- Inside a microscope head, this part shifts one of two prisms into the light: 20 mm of travel to the right, with a definite end each way.
- Datum, mm: the head's flat floor z 0; the vertical light beam at x = y = 0, 16 wide; x backward, y left.
- Two cemented prism blocks, 18 wide, 19 g each, at y 0 and y 20. Their flat backs stand at x 8.66, from z 24 to 38.4.
- Two fixed shoulder screws in the floor at x 22, y ±4: shoulder 4 across and 4 high, each with a 0.5 spring washer under its head.
- Pull rod: M3, at x 13, z 28, entering from the right at y -10; about 3 N.
- The head's walls leave y ±31 free over the whole travel, but for the pull rod's bush, 7 across, which reaches in to y -30.7.
- Quantity: 3,000 a year.

An upright face for the glass and a flat foot on the floor make an angle, so I saw it from an angle extrusion in 6063-T6 and anodise it black against stray light.

The foot is 3.5 mm thick; with the 0.5 mm spring washer it fills the 4 mm shoulder and is held down without jamming. One slot, 4.1 mm wide, takes both screws. It guides the carriage, and its ends are the stops: 8 between the screws, 20 of travel and 4 for a shoulder make 32 mm. At 40 mm the carriage keeps 4 mm beyond each end and stays within the walls.

The upright's face lies at x 8.66, just clear of the beam's edge at 8. It is 33 mm high, which gives each block 9 x 18 mm of cement. Its 7.3 mm thickness leaves 1.5 mm of metal beside the rod's thread.

The part in OpenSCAD (millimetres):

```openscad
// Prism carriage. z counts from the table under the microscope: the head's floor, z 0 in the brief, lies at z 296 here.

$fn = 96;

eps = 0.01;

COARSE_M3 = 0.5;  // ISO metric pitch
FLANK = tan(30);

HEAD_Z = 293;
HEAD_FLOOR = 3;
ROD_X = 13;
ROD_Z = 324;
ROD_STROKE = 20;
CARRIAGE_X = 22;
PRISM_RISE = 5;
PRISM_APEX = PRISM_RISE / FLANK;
CARRIAGE_PINS_Y = [-4, 4];
PRISM_CARRIAGE = [
    [PRISM_APEX, HEAD_Z + HEAD_FLOOR],
    [CARRIAGE_X + 7, HEAD_Z + HEAD_FLOOR],
    [CARRIAGE_X + 7, 299.5],
    [16, 299.5],
    [16, 329],
    [PRISM_APEX, 329]
];
CARRIAGE_FILLET = 1;
CARRIAGE_Y = [-ROD_STROKE / 2, 1.5 * ROD_STROKE];
CARRIAGE_SLOT_Y = [CARRIAGE_PINS_Y[0] + 0.05, CARRIAGE_PINS_Y[1] + ROD_STROKE - 0.05];
CARRIAGE_SLOT_WIDTH = 4.1;
ROD_HOLE_D = 3;
ROD_HOLE_DEPTH = 6;

// An outline in x and z, extruded from y = a to y = b, with its inner corners rounded.
module prism(points, a, b, radius) {
    translate([0, b, 0])
        rotate([90, 0, 0])
            linear_extrude(b - a)
                offset(r = -radius)
                    offset(delta = radius)
                        polygon(points);
}

module slot(x, y, width, z0, z1) {
    translate([0, 0, z0])
        linear_extrude(z1 - z0)
            hull()
                for (end = y)
                    translate([x, end])
                        circle(d = width);
}

// A blind tapped hole up along z, ending in the drill's point.
module tapped_hole(d, depth, pitch) {
    core = d - pitch;
    deep = depth + 2 * pitch;
    rotate_extrude()
        polygon([
            [0, -eps],
            [d / 2, -eps],
            [d / 2, depth],
            [core / 2, depth],
            [core / 2, deep],
            [0, deep + 0.3 * core]
        ]);
}

module carriage() {
    difference() {
        prism(PRISM_CARRIAGE, CARRIAGE_Y[0], CARRIAGE_Y[1], CARRIAGE_FILLET);
        translate([ROD_X, CARRIAGE_Y[0], ROD_Z])
            rotate([-90, 0, 0])
                tapped_hole(ROD_HOLE_D, ROD_HOLE_DEPTH, COARSE_M3);
        slot(CARRIAGE_X, CARRIAGE_SLOT_Y, CARRIAGE_SLOT_WIDTH, HEAD_Z, 300);
    }
}

carriage();
```
